An edge sensor shines a strip of light up past a wafer's rim. This part keeps lens, aperture and detector post in line, and comes off with them as one unit.

Datum: the beam's middle on the pedestal's top, x toward the wafer's axis, z up.
- Pedestal: M4 threads at (-26.5, 17.5) and (1.5, 17.5), reached from outside; 3.04 mm dowel holes at (-35.5, -18) and (10.5, 18).
- Lens holder: 36 x 25 x 9 mm, top at z 9.8, holes at y ±8.3.
- Aperture bar: seat at z 18.4; tongue 41.9 x 5.4 x 3 mm, centred on x -4; M2 thread at x -22.
- Post: foot at z 19.3; M2.5 threads at x -40.8 and -29; 2.52 mm dowel holes at (-38.7, -3.4) and (-31.1, 3.4); cable at x -34.9.
- Hide the cover's 63 x 45 mm opening, centred on x -12.5.
- Below z 20 the rotor starts at x 27.5.
- Cleanroom; 150 yearly.

Lens, aperture and post all locate in one solid block, so they stay in line when the sensor is taken off. It is milled from 6061-T6 and nickel plated.

The foot is 67 x 58 mm and overlaps the cover's opening by 2 mm at the ends and 6.5 mm at the sides. The block is 19.3 mm high, narrows to about 23 mm at the top, and ends 6.5 mm short of the rotor.

Two 3 mm dowels are pressed into 2.98 mm holes in the underside. They slip into the pedestal's 3.04 mm holes, so the sensor returns to within a few hundredths.

The two M4 screws sit in pockets that open through the rear slope, where a key reaches them from outside. One pocket leaves only 0.9 mm of wall to the lens holder's recess.

That recess is cut from below, 9.8 mm deep. A 33 x 5 mm opening leads the light upward. Screws for post and aperture bar come from below, with their heads sunk 9 mm.

The model, in FreeCAD:

```python
"""Optics housing. It lifts off the pedestal together with its dowels, with lens, aperture and detector post still in line, and so frees the cover.

z = 0 is the pedestal's top, as in the brief, but x has another origin: the beam's middle lies at x = -84.5."""

import math

import FreeCAD as App
import Part
from FreeCAD import Vector

PRESS = 0.02  # comes off the holes that grip a dowel
FRAME_DOWEL_D = 3
DOWEL_DEPTH = 6
EDGE = 0.4
PITCH = {2: 0.4, 2.5: 0.45, 3: 0.5, 4: 0.7, 5: 0.8, 8: 1.25}
CLEAR = {2: 2.4, 2.5: 2.9, 3: 3.4, 4: 4.5}
COUNTERBORE = {2: 4.5, 2.5: 5, 3: 6, 4: 8}
TOP_Z = 142
AXIS_X = 65.5
DOWEL_D = 2.5
WAFER_D = 300
BEAM_X = AXIS_X - WAFER_D / 2
OPTICS_X, OPTICS_FOOT_W, OPTICS_TOP_W, OPTICS_Z, OPTICS_TOP, OPTICS_R = (-130.5, -63.5), 58, 26, TOP_Z + 0.2, 161.5, 3
POST_X = (-128.5, -110.3)
BEAM_L = 30
CHANNEL_W, CHANNEL_DEPTH, CHANNEL_R = 15, 0.9, 2.5  # in the housing's top, round the aperture bar
WIRE_X, WIRE_BORE = sum(POST_X) / 2, 5
POST_SCREW_X = (WIRE_X - 5.9, WIRE_X + 5.9)
POST_DOWELS, POST_DOWEL_L = [(WIRE_X + side * 3.8, side * 3.4) for side in (-1, 1)], 6  # they keep the detector post in line with the beam
LIGHT_L, LIGHT_W = BEAM_L + 3, 5  # the beam's way through the housing
TONGUE_X = -88.5
TONGUE_L = 42
TONGUE_W = 5.5
TONGUE_ROOM = 4.3
BAR_SCREW_X = -106.5
HOLDER_L = 36
HOLDER_W = 25
HOLDER_TOP = 152
HOLDER_SCREW_Y = 8.3
OPTICS_SCREWS, OPTICS_FLOOR = [(-111, 17.5), (-83, 17.5)], 5  # sunk in the rear slope
OPTICS_DOWELS = [(-120, -18), (-74, 18)]
UP = Vector(0, 0, 1)
DOWN = Vector(0, 0, -1)


def drill(points, z, way, d, depth):
    """Bores that start at height z and run the given way."""
    return [Part.makeCylinder(d / 2, depth, Vector(x, y, z), way) for x, y in points]


def tap(points, z, way, d, depth):
    """Blind threads; the tap drill goes three pitches deeper."""
    return drill(points, z, way, d, depth) + drill(points, z, way, d - PITCH[d], depth + 3 * PITCH[d])


def counterbore(points, z, way, d, sink, depth):
    return drill(points, z, way, COUNTERBORE[d], sink) + drill(points, z, way, CLEAR[d], depth)


def pad(x, y, z, length, width, radius):
    """A level rectangle with round corners."""
    dx, dy = length / 2 - radius, width / 2 - radius
    if 2 * radius == width:
        corners = [(dx, 0, -90, 90), (-dx, 0, 90, 270)]
    else:
        corners = [(dx, dy, 0, 90), (-dx, dy, 90, 180), (-dx, -dy, 180, 270), (dx, -dy, 270, 360)]
    arcs = [Part.Arc(Part.Circle(Vector(x + cx, y + cy, z), UP, radius), math.radians(start), math.radians(end))
            for cx, cy, start, end in corners]
    edges = []
    for arc, following in zip(arcs, arcs[1:] + arcs[:1]):
        edges += [arc.toShape(), Part.LineSegment(arc.EndPoint, following.StartPoint).toShape()]
    return Part.Face(Part.Wire(edges))


POST_SCREWS = [(x, 0) for x in POST_SCREW_X]
POST_SINK = 9


def light_way(x, z):
    return pad(x, 0, z, LIGHT_L, LIGHT_W, LIGHT_W / 2)


def channel_plan():
    """From the post out through the housing's end."""
    length = OPTICS_X[1] + CHANNEL_R - POST_X[1]
    return pad(POST_X[1] + length / 2, 0, OPTICS_TOP - OPTICS_Z, length, CHANNEL_W, CHANNEL_R)


height = OPTICS_TOP - OPTICS_Z
end = [(-OPTICS_FOOT_W / 2, 0), (OPTICS_FOOT_W / 2, 0), (OPTICS_FOOT_W / 2, EDGE), (OPTICS_TOP_W / 2, height),
       (-OPTICS_TOP_W / 2, height), (-OPTICS_FOOT_W / 2, EDGE)]
outline = Part.makePolygon([Vector(OPTICS_X[0], y, z) for y, z in end + end[:1]])
part = Part.Face(outline).extrude(Vector(OPTICS_X[1] - OPTICS_X[0], 0, 0))
# the two long edges of the top
part = part.makeFillet(OPTICS_R, [e for e in part.Edges
                                  if e.CenterOfMass.z > height - 0.01 and abs(e.CenterOfMass.y) > 1])

tools = [
    pad(BEAM_X, 0, 0, HOLDER_L + 0.2, HOLDER_W + 0.2, 3.5).extrude(UP * (HOLDER_TOP - OPTICS_Z)),
    channel_plan().extrude(DOWN * CHANNEL_DEPTH),
    light_way(BEAM_X, 0).extrude(UP * height),
    pad(TONGUE_X, 0, height, TONGUE_L, TONGUE_W, TONGUE_W / 2).extrude(DOWN * TONGUE_ROOM),
]
tools += counterbore([(BAR_SCREW_X, 0)], 0, UP, 2, POST_SINK, height)
tools += drill([(WIRE_X, 0)], height, DOWN, WIRE_BORE, height)
tools += counterbore(POST_SCREWS, 0, UP, 2.5, POST_SINK, height)
tools += drill(POST_DOWELS, height, DOWN, DOWEL_D - PRESS, POST_DOWEL_L / 2)
tools += counterbore(OPTICS_SCREWS, height, DOWN, 4, height - OPTICS_FLOOR, height)
tools += drill(OPTICS_DOWELS, 0, UP, FRAME_DOWEL_D - PRESS, DOWEL_DEPTH)
tools += tap([(BEAM_X, side * HOLDER_SCREW_Y) for side in (-1, 1)], HOLDER_TOP - OPTICS_Z, UP, 2.5, 5.5)
for tool in tools:
    part = part.cut(tool)

result = part.removeSplitter()
Part.show(result)
```
